- Carries a 15 g camera under a toy quadcopter on four rubber balls; the user takes it off without tools.
- Datum: underside of the belly at the craft's centre; x sideways, y forward, depths downward.
- Four hooks at y = ±8, each 7 mm long, with lips facing inward: lip edges at x = ±7.7, groove to ±9.4, lip face 1.25 mm down.
- The plate slides in from the front against a stop at y = -13.1.
- A sprung latch drops in front of it: rear face at y = 19.1, 1.6 mm wide, 2.5 mm deep. A finger needs to reach its 5.6 mm button at y = 24.
- Balls at (±19, ±19): 7.6 mm neck for a 1.1 mm plate, 11.6 mm lip that stands 1.3 mm above it. The plate's lower face lies 6.7 mm down.
- Hard landing: six times the camera's weight, 0.9 N.
- Yearly need: 200,000.

The load is under 1 N, so the plate only needs the 1.1 mm that the balls' necks ask for. It is a cross: four 7 mm arms end in eyes for the balls, and a 23 x 39 mm core ties them together. The space ahead of the core stays open for the finger on the button.

Two risers stand on the core, with flanges out to x = ±9.2 that run in the hooks. The flanges are 23 mm long, so each spans both hooks on its side and the plate cannot rock. Their rear ends are tapered in plan and bevelled below, to find the hooks by feel.

Flanges over a plate would normally need slides in the mould. Windows in the plate under them let the steel come straight up instead. It is moulded in ABS, stiff enough for thin flanges.

A cross wall at the front, its face at y = 18.98, reaches up to 1.7 mm depth. The latch overlaps it by 0.8 mm. Between latch and stop the plate has about 0.27 mm of play: 0.12 mm at the latch, and 0.15 mm at the rear ends of the risers, which lie at y = -12.95.

The part in CadQuery (millimetres):

```python
"""Mount plate. Slides into the hooks under the belly until the latch drops in front of it.
z points up, from a level 25.5 above the belly's underside, which lies at FLOOR."""

from math import radians, sqrt, tan
import cadquery as cq

DRAFT = 0.6
FLOOR = -25.5
BALL_XY = 19
BALL_NECK_D = 7.6
BALL_LIP_D = 11.6
MOUNT_T, MOUNT_Z, MOUNT_CORE, MOUNT_ARM_W = 1.1, -32.2, (23, 39), 7
RISER_X, RISER_FRONT, RISER_REAR, FLANGE_X, FLANGE_Z, RISER_LOW = 7.5, 19, -13, 9.2, -26.7, -27.2
FLANGE_L, NOSE_L, NOSE_RISE, NOSE_TAPER = 23, 2, 0.65, 0.9


def rib(xs, ys, tip, root, corner=0, draft=DRAFT):
    """A rectangular rib, pad or pocket between xs and ys at the height tip."""
    def outline(z, grow):
        plan = cq.Sketch().rect(abs(xs[1] - xs[0]) + 2 * grow, abs(ys[1] - ys[0]) + 2 * grow)
        if corner:
            plan = plan.vertices().fillet(corner + grow)
        return plan.moved(cq.Location((sum(xs) / 2, sum(ys) / 2, z)))
    grow = abs(root - tip) * tan(radians(draft))
    return cq.Workplane("XY").placeSketch(outline(tip, 0), outline(root, grow)).loft(ruled=True)


def about(width, middle=0):
    return middle - width / 2, middle + width / 2


def ball_places():
    return [(x * BALL_XY, y * BALL_XY) for x in (1, -1) for y in (1, -1)]


def cross_plate():
    """Four arms with an eye for a rubber ball each."""
    base = cq.Workplane("XY", origin=(0, 0, MOUNT_Z))
    body = base.rect(*MOUNT_CORE).extrude(MOUNT_T).edges("|Z").fillet(2.5)
    arm = base.rect(2 * sqrt(2) * BALL_XY, MOUNT_ARM_W).extrude(MOUNT_T)
    for angle in (45, -45):
        body = body.union(arm.rotate((0, 0, 0), (0, 0, 1), angle))
    return (
        body
        .union(base.pushPoints(ball_places()).circle(BALL_LIP_D / 2).extrude(MOUNT_T))
        .cut(base.pushPoints(ball_places()).circle(BALL_NECK_D / 2).extrude(MOUNT_T))
    )


def flange_windows():
    """Open under the mount's flanges, so that they need no slide."""
    nose = (
        cq.Workplane("YZ", origin=(RISER_X - 0.05, 0, 0))
        .polyline([(rear - 0.1, FLANGE_Z), (rear + NOSE_L, FLANGE_Z), (rear - 0.1, FLANGE_Z + NOSE_RISE)])
        .close()
        .extrude(FLANGE_X - RISER_X + 0.15)
    )
    return (
        rib((RISER_X - 0.05, FLANGE_X + 0.1), about(FLANGE_L + 0.2), FLANGE_Z, MOUNT_Z, 0.1)
        .union(nose)
        .mirror("YZ", union=True)
    )


top, rear = MOUNT_Z + MOUNT_T, -FLANGE_L / 2
flange = (
    cq.Workplane("XY", origin=(0, 0, FLANGE_Z))
    .polyline([
        (RISER_X - 0.5, rear), (FLANGE_X - NOSE_TAPER, rear), (FLANGE_X, rear + NOSE_L),
        (FLANGE_X, -rear), (RISER_X - 0.5, -rear),
    ])
    .close()
    .extrude(FLOOR - 0.05 - FLANGE_Z)
)
riser = (
    rib((RISER_X - MOUNT_T - 0.05, RISER_X - 0.05), (RISER_REAR + 0.06, RISER_FRONT - 0.06), FLOOR - 0.05, top, 0.5)
    .union(flange)
    .mirror("YZ", union=True)
)
plate = (
    cross_plate()
    .cut(rib(about(2 * RISER_X - 4), (RISER_REAR + 1, RISER_FRONT - 4), top, MOUNT_Z, 2, 0))
    .union(rib(about(2 * RISER_X - 1), (RISER_FRONT - MOUNT_T, RISER_FRONT - 0.02), RISER_LOW, top))
    .union(riser)
    .cut(flange_windows())
)

result = plate
```
